Each heated crimper of our film sealer has a blade in a slot, and the blade's height must be set finely. This part lies between the blade's back and the slot's floor. It is swapped for another thickness when the film gets thicker or the blade is reground.

Radii are from the crimper shaft's axis:
- The slot is 3 mm wide and 150 mm long, open at both ends, with its floor at radius 40.
- A new knife is 9.7 mm high, and its edge belongs at radius 50.
- At the crimper's end faces, below the slot, a heater bore begins at radius 36. It must stay free.

The shaft turns at 115 rpm, and the part must not creep out endways. At worst the jaw springs press 1,650 N through one blade. Sealing is done near 145 °C. Four a machine make 1,200 a year, plus spares.

The knife leaves 50 − 40 − 9.7 = 0.3 mm, so that is the thickness for a new blade. Stainless shim stock comes in close thickness steps, which makes the later swaps simple, and it stands 145 °C without rusting.

The strip is 2.8 mm wide, so it drops into the 3 mm slot but still backs nearly the whole blade. Under 1,650 N it sees 1,650/(2.8 × 150) = 3.9 MPa, so it won't flatten.

A plain strip could creep out of the open slot. Both ends are therefore bent down over the crimper's end faces, with 0.3 mm of play at each. The hooks reach 2.5 mm below the slot's floor, to radius 37.5, and so end 1.5 mm short of the heater's bore.

Cutting and two small bends need only a simple former, and another thickness needs no new tool.

The part in CadQuery (millimetres):

```python
"""Blade shim. Sets a blade's height, and is changed for thicker film or after regrinding; its ends hook over the crimper."""

import cadquery as cq

CRIMPER_HALF = 75
KNIFE_SEAT = 40
BLADE_SHIM = 0.3

end = CRIMPER_HALF + BLADE_SHIM
base = cq.Workplane("XY", origin=(0, 0, KNIFE_SEAT - 2.5))

inside = (
    base.box(2.8, 2 * end, 2.5, centered=(True, True, False))
    .edges("|X and >Z")
    .fillet(BLADE_SHIM)
)
shim = (
    base.box(2.8, 2 * (end + BLADE_SHIM), 2.5 + BLADE_SHIM, centered=(True, True, False))
    .edges("|X and >Z")
    .fillet(2 * BLADE_SHIM)
    .cut(inside)
)

result = shim
```
